One end of a 1 kg oil cooler is carried from a car's body by a piece that joins two rubber mounts to a vertical body face. From the upper mount's M6 stud (x forward, y up), the second stud is at (23, -12.5) and the body's M6 bolts are at (81, 9.5) and (81, -76.5); the mounts, 25 mm across, bear on its inner side and the body on its outer side, where it leaves room for the mounts' 10 mm studs and their nuts, with both contact faces parallel and at most 3 mm apart. At worst it carries 100 N downward and a 6 Nm roll in its own plane, and an estimated 30 N across it, since the cooler's other support is far stiffer that way, among stones and road salt; 20,000 are needed a year.

All four fixings can share one flat plate, so I blank it from 2 mm S235 steel and need no bends. The mounts' studs end 8 mm beyond its outer face, in the room that the body leaves. Zinc plating protects it from salt. The holes are 6.6, for M6.

The heavy loads lie in the plate's plane, where it is deep and stiff. Across the plate it is weakest beside the window, where two bars with about 25 mm of total width remain. Put wholly on the upper mount, the 30 N acts 57 mm from there: 30 × 57 / (25 × 2² / 6) = 103 MPa, well under the steel's 235.

The window lies between the mounts and the foot, and takes out about 9.5 g. Its corners are rounded to 5 and 7, which avoids sharp notches.

The foot, 14.5 to 18 mm wide, runs through both body bolts. Two beads, 0.5 high, stiffen it and rise inward, so none stands between plate and body.

The model, in CadQuery:

```python
"""Right bracket."""

import cadquery as cq

RIGHT_MOUNT = (16, -10.5)
THIRD_MOUNT = (-7, -23)  # both mounts' places are from the cooler's middle: (backward, up)
STUD_HOLE = 6.6
RIGHT_T = 2
RIGHT_STUDS = [(RIGHT_MOUNT[0] - y, z - RIGHT_MOUNT[1]) for y, z in (RIGHT_MOUNT, THIRD_MOUNT)]
FOOT_X, FOOT_W, FOOT_TOP, FOOT_SPACING = 81, 18, 9.5, 86
FOOT_HOLES = [(FOOT_X, FOOT_TOP), (FOOT_X, FOOT_TOP - FOOT_SPACING)]
FOOT_END = FOOT_TOP - FOOT_SPACING - FOOT_W / 2
RIGHT_OUTLINE = [(FOOT_X + FOOT_W / 2, 24.5, 9), (57, 6, 12), (13, 6, 3), (7.5, 18, 12), (-17, 18, 15), (-17, -19, 20),
                 (FOOT_X - FOOT_W / 2, -50, 6), (FOOT_X - FOOT_W / 2, FOOT_END, 8),
                 (FOOT_X + FOOT_W / 2, FOOT_END, 8)]
RIGHT_WINDOW = [(50, -6, 7), (50, -30.5, 7), (75.5, -31.5, 5), (75.5, -6, 7)]
BEAD_X, BEAD_W, BEAD_H, BEADS = 82.5, 4.5, 0.5, [(-15, 27), (-56, 17)]  # (middle, length)


def rounded(corners):
    """A flat plate from corners (x, y, radius)."""
    plate = cq.Workplane("XY").polyline([corner[:2] for corner in corners]).close().extrude(RIGHT_T)
    for x, y, radius in corners:
        corner = cq.selectors.NearestToPointSelector((x, y, RIGHT_T / 2))
        plate = plate.edges("|Z").edges(corner).fillet(radius)
    return plate


def bead(z, y, length):
    """A bead with sloping sides, standing on height z."""
    return (
        cq.Workplane("XY", origin=(BEAD_X, y, z))
        .slot2D(length + 2 * BEAD_H, BEAD_W + 2 * BEAD_H, 90)
        .extrude(BEAD_H, taper=45)
    )


bracket = (
    rounded(RIGHT_OUTLINE)
    .cut(rounded(RIGHT_WINDOW))
    .faces(">Z")
    .workplane(origin=(0, 0, 0))
    .pushPoints(RIGHT_STUDS + FOOT_HOLES)
    .hole(STUD_HOLE)
)
for y, length in BEADS:  # beads that stiffen the foot
    bracket = bracket.union(bead(RIGHT_T, y, length)).cut(bead(0, y, length))

result = bracket
```
